- Soft frame round an opening in a robot's deck, through which a lifting beam rises. It is the base of a low kerb that keeps dirt on the deck from being swept into the lift.
- Datum: middle of the opening. The beam is 172 x 1,120 mm with 72 mm corner radii and moves straight up and down.
- The opening in the aluminium deck is 180 x 1,128 mm with 76 mm corners.
- A rubber strip, 2 mm thick and 7 mm wide, lies on top along the opening.
- Rubber mats start 117 mm from the middle on one side and 126 mm on the other; the deck ends 589 mm away lengthwise.
- Pallets rest 6 mm above the deck and must touch neither.
- Feet, dust, 0 to 45 °C.
- 240 a year.

With 6 mm under the pallet and a 2 mm strip on top, the rim can be 2 mm thick and the kerb still stays 2 mm clear. I cut it in one piece from EPDM sheet, which stays flexible at 0 °C and can be bonded to the deck. A laser needs no tool, so a mould or a cutting die isn't worth buying for 240 a year.

The inner edge matches the deck's opening, so the beam keeps its 4 mm gap all round. The band is 18 mm wide along the sides and ends. That leaves 11 mm beside the upper strip and puts the outer edge at 108 mm, 9 mm short of the nearer mat.

Outside, the rim measures 216 x 1,164 mm. Its corners are cut by 48 mm and rounded by 30 mm, so they follow the opening's curve at a width of about 23 mm and leave no sharp point to peel up.

CAD program (CadQuery, mm):

```python
"""Well rim."""

import cadquery as cq

WELL_GAP = 4
RIM_WIDTH = 18
RIM_CUT = 48
RIM_T = 2
BEAM_LENGTH = 1120
BEAM_WIDTH = 172
BEAM_NOSE_R = 72


def plate(width, length, thickness):
    return cq.Workplane("XY").box(width, length, thickness, centered=(True, True, False))


def well(margin, thickness):
    return (
        plate(BEAM_WIDTH + 2 * margin, BEAM_LENGTH + 2 * margin, thickness)
        .edges("|Z")
        .fillet(BEAM_NOSE_R + margin)
    )


margin = 2 * (WELL_GAP + RIM_WIDTH)
result = (
    plate(BEAM_WIDTH + margin, BEAM_LENGTH + margin, RIM_T)
    .edges("|Z")
    .chamfer(RIM_CUT)
    .edges("|Z")
    .fillet(30)
    .cut(well(WELL_GAP, RIM_T))
)
```
